A micro servo needs its lower end closed, in see-through blue. Sizes are in millimetres from the middle of the servo's base, X lengthwise, Z up.
- It meets the housing, 20×9, at Z 4.4. Free grooves, 1.15 wide, at (-8.7, 3.2) and (8.7, -3.2) can locate it.
- Two 1.0×16 screws, heads 1.9×0.83, hold it at (-8.7, -3.2) and (8.7, 3.2). Their tips belong at Z 16.5.
- The motor, 6.0 across at X -5.64, ends at Z 2.0 and must not slip down. Two tags, 1.5 to 2.3 off its axis at any angle, reach Z 1.25.
- A board 7.0 wide, X -2.45 to 7.35, rests at Z 4.4.
- A flat lead, 1.95×0.65, already soldered and with its 7.9×2.6 plug on, leaves at +X. A housing tongue, 3.1 wide from X 8.75, ends at Z 1.58 and should squeeze it by about 0.1.
- With the lead folded down, everything passes a 20.4 cut-out.
- Yearly need: 500,000.

The lead has the board on one end and the plug on the other before this cover goes on, so it cannot be threaded through a hole of its own size. A 3.2 mm slot, open to the seam, passes astride it instead. The slot ends on a rounded sill at Z 1.05, 0.53 below the tongue, which squeezes the lead by 0.12. Outside the sill the end wall is cut back to X 9.5, so the folded lead reaches only 10.15.

A round stud, 1.4 across, stops 0.15 below the motor. It lies inside the circle of the tags, so the motor may be turned to any angle.

Four ribs carry the board. Two 1.05 pegs enter the free grooves. The screw seats lie at Z 0.5 and break out of the corners; pads inside keep the floor full there. The heads stand 0.33 below the base.

It is moulded in clear tinted ABS, with a floor of 1.05. The gate sits in a 0.3 deep dimple, so its pip does not stand proud.

CAD program (build123d, mm):

```python
"""Bottom cover."""

from collections import namedtuple
from math import sqrt
from build123d import *

case_l, case_w = 20.0, 9.0
corner_r, screw_inset = 0.75, 1.3
lower_seam = 4.4
upper_seam = 13.0
wall, deck_t = 1.05, 1.0
floor_t = roof_t = wall
inside_r = 0.25
draft_angle = 0.5
base_edge_r = 0.35
dimple_x, dimple_d, dimple_depth, gate_pip_d = -1.1, 1.6, 0.3, 0.7
window_w, window_x = 3.2, 8.7
sill_x = 9.5
sill_t = 0.4
sill_r = 0.2
tongue_x = 8.75
tongue_play = 0.05
deck_z = upper_seam - deck_t
post_x, post_y, post_r = case_l / 2 - screw_inset, case_w / 2 - screw_inset, 1.25
screw_spots = [(-post_x, -post_y), (post_x, post_y)]
peg_spots = [(-post_x, post_y), (post_x, -post_y)]
flute_d = 1.15
seat_r, seat_depth = 1.05, 0.5
peg_d, peg_h, peg_post_r = 1.05, 1.0, 0.65
edge_break = 0.1
funnel = 0.3
gap = 0.15
Stage = namedtuple("Stage", "module angle pinion pinion_shift pinion_stock wheel wheel_shift wheel_stock face")
stages = [Stage(0.15, 20, 9, 0.35, 0, 31, -0.35, -0.02, 0.6),
          Stage(0.15, 20, 9, 0.35, 0, 45, -0.35, -0.02, 0.6),
          Stage(0.2, 20, 9, 0.5, 0.04, 33, -0.05, -0.04, 0.8),
          Stage(0.3, 22.5, 8, 0.45, 0.04, 20, -0.15, -0.04, 1.4),
          Stage(0.3, 22.5, 8, 0.35, 0.02, 20, -0.05, -0.02, 2.4)]
centre_play = 0.03
centres = [s.module * ((s.pinion + s.wheel) / 2 + s.pinion_shift + s.wheel_shift) + centre_play for s in stages]
out_x = case_l / 2 - case_w / 2
short_pin_y = -1.0
main_pin_at = (out_x - centres[4], 0)
short_pin_at = (main_pin_at[0] - sqrt(centres[1] ** 2 - short_pin_y**2), short_pin_y)
motor_at = (short_pin_at[0] - sqrt(centres[0] ** 2 - short_pin_y**2), 0)
motor_l = 10.0
rib_w = 0.9
rest_d = 1.4
board_rib_xs = (0.0, 3.3)
board_rib_reach = 0.35
UP = (Align.CENTER, Align.CENTER, Align.MIN)


def level(z):
    return Plane.XY.offset(z)


def drafted(sketch, height, angle=draft_angle):
    """A sketch drawn up or down by height, narrowing by the draft angle on its way."""
    up = (0, 0, 1 if height > 0 else -1)
    solids = []
    for face in sketch.faces():
        prism = Solid.extrude(face, (0, 0, height))
        sides = [f for f in prism.faces() if abs(f.normal_at().Z) < 0.5]
        solids.append(prism.draft(sides, Plane(face.center(), z_dir=up), angle))
    return solids


def hollow(sketch, depth):
    """The drafted room inside a shell, rounded where its walls meet its floor or roof."""
    room, = drafted(sketch, depth)
    return room.fillet(inside_r, room.faces().sort_by(Axis.Z)[-1 if depth > 0 else 0].edges())


def case_outline(z):
    with BuildSketch(level(z)) as outline:
        RectangleRounded(case_l, case_w, corner_r)
    return outline.sketch


def corner_blocks(z, spots, r):
    """Patches that fill the case's corners from outside to r round each spot."""
    reach = screw_inset + 0.5
    with BuildSketch(level(z)) as patch:
        with Locations(*[(x + (reach if x > 0 else -reach), y + (reach if y > 0 else -reach)) for x, y in spots]):
            RectangleRounded(2 * (reach + r), 2 * (reach + r), r)
    return patch.sketch


def room_outline(z, posts=(), r=post_r, inset=0.0, without=None):
    """The inside of the case, less posts in its corners and a strip between two X."""
    with BuildSketch(level(z)) as room:
        Rectangle(case_l - 2 * (wall + inset), case_w - 2 * (wall + inset))
        if posts:
            add(corner_blocks(0, posts, r + inset), mode=Mode.SUBTRACT)
        if without:
            with Locations((sum(without) / 2, 0)):
                Rectangle(without[1] - without[0], case_w, mode=Mode.SUBTRACT)
    return room.sketch


def flutes(spots, height):
    """Round grooves in the inside corners, from the lower seam on."""
    with BuildSketch(level(lower_seam)) as mouths:
        with Locations(*spots):
            Circle(flute_d / 2)
    return drafted(mouths.sketch, height)


def board_ribs(z, xs=board_rib_xs):
    """Pairs of ribs on the long walls that bear on the board's edges."""
    with BuildSketch(level(z)) as ribs:
        with Locations(*[(x, side * (case_w / 2 - wall - board_rib_reach / 4)) for x in xs for side in (-1, 1)]):
            Rectangle(rib_w, 1.5 * board_rib_reach)
    return ribs.sketch


def lead_strip(start_x, end_x, play=0.0):
    """The lead's slot, or the tongue that fills it, in the lower seam."""
    with BuildSketch(level(lower_seam)) as strip:
        with Locations(((start_x + end_x) / 2, 0)):
            Rectangle(end_x - start_x, window_w - 2 * play)
    return strip.sketch


def lead_slot():
    """Through the bottom cover's end wall, from the seam down to the sill."""
    return drafted(lead_strip(tongue_x - gap, case_l / 2 + wall), floor_t - lower_seam)


with BuildPart() as cover:
    add(drafted(case_outline(lower_seam), -lower_seam))
    fillet(cover.edges().group_by(Axis.Z)[0], base_edge_r)
    add(hollow(room_outline(lower_seam, peg_spots, peg_post_r), floor_t - lower_seam), mode=Mode.SUBTRACT)
    # Pads behind the screw seats
    with BuildSketch(level(floor_t)):
        Rectangle(case_l - 1.5 * wall, case_w - 1.5 * wall)
        add(corner_blocks(0, screw_spots, seat_r + floor_t - edge_break), mode=Mode.INTERSECT)
    extrude(amount=seat_depth)
    # Ribs under the board
    add(drafted(board_ribs(lower_seam), floor_t - lower_seam, -draft_angle))
    # A stud under the middle of the motor's end cap, inside its tags however the can is turned
    with Locations((*motor_at, floor_t)):
        Cylinder(rest_d / 2, deck_z - motor_l - gap - floor_t, align=UP)
    # Screw seats, open to the corners
    extrude(corner_blocks(0, screw_spots, seat_r), amount=seat_depth, mode=Mode.SUBTRACT)
    add(flutes(screw_spots, -lower_seam), mode=Mode.SUBTRACT)
    # Locating pegs
    with Locations(*[(x, y, lower_seam) for x, y in peg_spots]):
        Cylinder(peg_d / 2, peg_h, align=UP)
    chamfer(cover.edges().group_by(Axis.Z)[-1], funnel)
    # Lead window in the edge between base and end wall, under a rounded sill
    with BuildSketch(Plane.XZ) as window:
        Polygon((window_x, 0), (case_l / 2, 0), (case_l / 2, floor_t + gap), (window_x, floor_t + gap), (window_x, floor_t), (sill_x, floor_t), (sill_x, floor_t - sill_t), align=None)
        fillet(window.vertices().sort_by_distance((sill_x, floor_t, 0))[0], sill_r)
    extrude(amount=window_w / 2 - tongue_play, both=True, mode=Mode.SUBTRACT)
    add(lead_slot(), mode=Mode.SUBTRACT)
    # Gate dimple with the pip that the gate leaves
    with Locations((dimple_x, 0)):
        Cone(dimple_d / 2, dimple_d / 2 - dimple_depth / 2, dimple_depth, align=UP, mode=Mode.SUBTRACT)
        Cylinder(gate_pip_d / 2, dimple_depth, align=UP)

result = cover.part
```
